This shaft brings the motor's torque to three gears at the front of a robot joint reducer. It has no bearing of its own and rides on the motor's shaft. Depths run from the joint's output face, where the driven link begins.

- Gears: 57 teeth, module 1.25, 20°, shift +0.2, at depths 8 to 15, on a 47.5 mm radius. Ratio 57 : 18.
- Motor shaft: 24 mm, with an 8 × 7 key, from depth 124.5 forward to 88.5. A draw stud under 9 mm thick goes on from there to depth 44. An M4 bolt with a sealing washer enters it from the front.
- Driven link: its 80 mm pilot may reach in to depth 3.
- The shaft goes in from behind, through a 43 mm bore that ends at depth 92.
- The motor adapter's seal runs on 40 mm diameter behind that bore.
- Torque: 11 N m rated, 42 N m in an emergency stop.
- Up to 6,400 rpm.
- 5,000 a year.

Eighteen teeth with a shift of 0.3 suit the gears and the centre distance. They are 12.5 mm long for gears of 7 mm, so the motor's position along the axis is not critical.

Behind them the shaft narrows to 20 mm, just under the teeth's root of 20.1 mm, so the hob runs out freely. With the 4.5 mm bolt hole through it, the neck sees only 27 MPa at 42 N m.

The draw bolt's head and washer lie in a counterbore in the tip, 10 mm wide and 5 mm deep. An M4 cap head is 4 mm high and its washer about 1 mm, but a solid pilot on the link leaves only 1.5 mm in front of the tip, so on a plain tip the turning head would foul it by 3.5 mm. In the counterbore the head ends level with the tip and stays 1.5 mm clear of the pilot. That still leaves 5 mm of wall under the teeth.

The rear head is 40 mm across. It serves as the seal's running surface, leaves 4.2 mm of wall at the keyway's corners, and passes the 43 mm bore with 1.5 mm to spare. The keyway ends in a 32 mm chamber, 4 mm long, where the cutting tool and its chips run out.

Teeth and seal land both need a hard skin, so the shaft is 16MnCr5, forged, turned, hobbed and carburised all over. The motor bore and the seal land are then ground.

CAD program (build123d, mm):

```python
"""Input pinion. A tooth and the keyway point along +x. z = 0 is the joint's output face, and depths behind it are negative."""

import math
from build123d import *

MODULE = 1.25
PRESSURE_ANGLE = 20
PINION_TEETH, PINION_SHIFT = 18, 0.3
BACKLASH = 0.045  # off each wheel's teeth, with room for their growth in the quench, as they are not ground
TIP_Z = -4.5  # the pinion's front end
INPUT_L, PINION_W = 120, 12.5
INPUT_NECK_D, INPUT_NECK_Z, INPUT_SHANK_D = 20, -32, 25
HEAD_D, HEAD_L = 40, 52
MOTOR_SHAFT_D, MOTOR_SHAFT_L = 24, 36  # bore 24 H7 for the motor's shaft
KEY_W, KEY_TOP = 8, 15.3  # keyway DIN 6885 8 x 7
CHIP_ROOM_D, CHIP_ROOM_W = 32, 4  # the keyway runs out in it, with its corners
DRAW_HOLE_D, DRAW_SINK_D = 4.5, 4.9  # for the motor's M4 draw bolt, ISO 273, whose sealing washer shuts the hole on the counterbore's floor
DRAW_SEAT_D, DRAW_SEAT_DEPTH = 10, 5  # counterbore for the bolt's head and washer, with a 60 degree mouth for a lathe centre
DRAW_STUD_D, DRAW_STUD_Z = 9, -44  # room for the motor's draw stud
INPUT_REAR_Z = TIP_Z - INPUT_L
EDGE = 0.5  # chamfer on edges and mouths
LEAD = 1  # tapers and the head's chamfer are multiples of this


def polar(radius, angle):
    return radius * math.cos(math.radians(angle)), radius * math.sin(math.radians(angle))


def half_section(*corners):
    """A sketch to revolve about z, through corners (radius, z); a third number rounds that corner."""
    with BuildSketch(Plane.XZ) as section:
        with BuildLine():
            Polyline(*[corner[:2] for corner in corners], close=True)
        make_face()
        for radius, z, rounding in [corner for corner in corners if len(corner) == 3]:
            fillet(section.vertices().sort_by_distance((radius, z, 0))[0], rounding)
    return section.sketch


def drill_point(d, angle=140):
    return d / 2 / math.tan(math.radians(angle / 2))


def tip_diameter(teeth, shift):
    return MODULE * (teeth + 2 + 2 * shift)


def root_diameter(teeth, shift):
    return MODULE * (teeth - 2.5 + 2 * shift)


def half_tooth(teeth, shift, radius, play=0):
    """Half the angle that an involute tooth takes up at this radius, in degrees."""
    pressure = math.radians(PRESSURE_ANGLE)
    roll = math.acos(min(1, MODULE * teeth / 2 * math.cos(pressure) / radius))
    on_pitch = (math.pi / 2 + 2 * shift * math.tan(pressure) - play / MODULE) / teeth
    return math.degrees(on_pitch + math.tan(pressure) - pressure - math.tan(roll) + roll)


def toothed_outline(teeth, shift, root_d, tip_d, play, rounding=0.0, phase=0.0):
    """Involute teeth, the first of them on +x turned by phase. The flanks begin rounding above the root."""
    foot, tip = root_d / 2 + rounding, tip_d / 2
    flank = [(r, half_tooth(teeth, shift, r, play)) for r in (foot, (foot + tip) / 2, tip)]
    pitch = 360 / teeth
    with BuildSketch() as outline:
        with BuildLine():
            for middle in (phase + k * pitch for k in range(teeth)):
                rising = [polar(r, middle - half) for r, half in flank]
                falling = [polar(r, middle + half) for r, half in flank]
                ThreePointArc(*rising)
                ThreePointArc(rising[-1], polar(tip, middle), falling[-1])
                ThreePointArc(*falling)
                ThreePointArc(falling[0], polar(root_d / 2, middle + pitch / 2), polar(foot, middle + pitch - flank[0][1]))
        make_face()
    return outline.sketch


PINION_D = tip_diameter(PINION_TEETH, PINION_SHIFT)
HEAD_Z = INPUT_REAR_Z + HEAD_L
INPUT_OUTSIDE = [
    (PINION_D / 2 - EDGE, TIP_Z), (PINION_D / 2, TIP_Z - EDGE), (PINION_D / 2, TIP_Z - PINION_W),
    (INPUT_NECK_D / 2, TIP_Z - PINION_W - 3 * LEAD), (INPUT_NECK_D / 2, INPUT_NECK_Z), (INPUT_SHANK_D / 2, INPUT_NECK_Z - 5 * LEAD),
    (INPUT_SHANK_D / 2, HEAD_Z + 4 * LEAD, 2), (HEAD_D / 2, HEAD_Z - 2 * LEAD), (HEAD_D / 2, INPUT_REAR_Z + 2 * LEAD), (HEAD_D / 2 - LEAD, INPUT_REAR_Z)]
MOTOR_BORE_Z = INPUT_REAR_Z + MOTOR_SHAFT_L
DRAW_SEAT_Z = TIP_Z - DRAW_SEAT_DEPTH
INPUT_INSIDE = [
    (DRAW_SEAT_D / 2 + 0.2, TIP_Z), (DRAW_SEAT_D / 2, TIP_Z - 0.35), (DRAW_SEAT_D / 2, DRAW_SEAT_Z),
    (DRAW_SINK_D / 2, DRAW_SEAT_Z), (DRAW_HOLE_D / 2, DRAW_SEAT_Z - 0.35), (DRAW_HOLE_D / 2, DRAW_STUD_Z + drill_point(DRAW_STUD_D - DRAW_HOLE_D)),
    (DRAW_STUD_D / 2, DRAW_STUD_Z), (DRAW_STUD_D / 2, MOTOR_BORE_Z + CHIP_ROOM_W), (CHIP_ROOM_D / 2, MOTOR_BORE_Z + CHIP_ROOM_W), (CHIP_ROOM_D / 2, MOTOR_BORE_Z),
    (MOTOR_SHAFT_D / 2, MOTOR_BORE_Z), (MOTOR_SHAFT_D / 2, INPUT_REAR_Z + EDGE), (MOTOR_SHAFT_D / 2 + EDGE, INPUT_REAR_Z)]

teeth = toothed_outline(PINION_TEETH, PINION_SHIFT, root_diameter(PINION_TEETH, PINION_SHIFT), PINION_D + 0.2, BACKLASH, rounding=0.4)
with BuildPart() as pinion:
    revolve(half_section(*INPUT_OUTSIDE, *reversed(INPUT_INSIDE)), Axis.Z)
    with BuildSketch(Plane.XY.offset(TIP_Z)):  # tooth gaps
        Circle(PINION_D)
        add(teeth, mode=Mode.SUBTRACT)
    extrude(amount=-PINION_W - 3 * LEAD, mode=Mode.SUBTRACT)
    with Locations((0, 0, INPUT_REAR_Z)):
        Box(KEY_TOP, KEY_W, MOTOR_SHAFT_L, align=(Align.MIN, Align.CENTER, Align.MIN), mode=Mode.SUBTRACT)

result = pinion.part
```
